A robot's cast base is open underneath, and a loop of moving cables hangs inside it. We need something to close that opening against dust and splinters. Nothing rests on it, but it must not sag into the floor or rattle.

Heights count upward from the mounting face that stands on the floor. The base has a milled recess 424 mm in diameter whose seat lies 7 mm up. The opening inside that seat is about 389 mm across. Four M5 threads, 10 mm deep, lie in the seat on a 408 mm circle at 45° to the base's sides. Nothing may stand below the mounting face, screw heads included. It comes off only when the cables are serviced. We build 400 robots a year.

With no load beyond its own weight, this can be a flat sheet. I take 1.5 mm DC01 steel, laser-cut as a 422 mm disc. That leaves 1 mm all round in the recess and 16 mm of bearing on the seat.

The height leaves room for it. The sheet's underside lies 5.5 mm above the floor, and an M5 button head is 2.75 mm high, so 2.75 mm stays free beneath the screws. A flat disc also needs no bending or forming tool.

The four holes are 5.5 mm, which leaves 4.2 mm of metal to the edge. The disc weighs π/4 × 4.22² × 0.015 dm³ × 7.85 = 1.6 kg, easy to hold up with one hand while the screws go in. Powder coating protects it from damp floors, and a bead of sealant on the seat closes the joint.

CAD program (OpenSCAD, mm):

```openscad
// Base floor.

$fn = 360;

base_floor = 422;  // a sheet that closes the base under the cable set's loop
base_floor_z = [5.5, 7];
base_floor_spots_pcd = 408;
base_floor_spots = 4;
clearance_hole = 5.5;  // M5
eps = 0.01;

// Extrudes a circle from start to end.
module rod(d, start, end) {
    translate([0, 0, start])
        cylinder(d = d, h = end - start);
}

// Places its children evenly around a pitch circle.
module circle_of(pcd, count, start = 0) {
    for (k = [0 : count - 1])
        rotate([0, 0, start + 360 * k / count])
            translate([pcd / 2, 0, 0])
                children();
}

difference() {
    rod(base_floor, base_floor_z[0], base_floor_z[1]);
    circle_of(base_floor_spots_pcd, base_floor_spots, 45)
        rod(clearance_hole, base_floor_z[0] - eps, base_floor_z[1] + eps, $fn = 96);
}
```
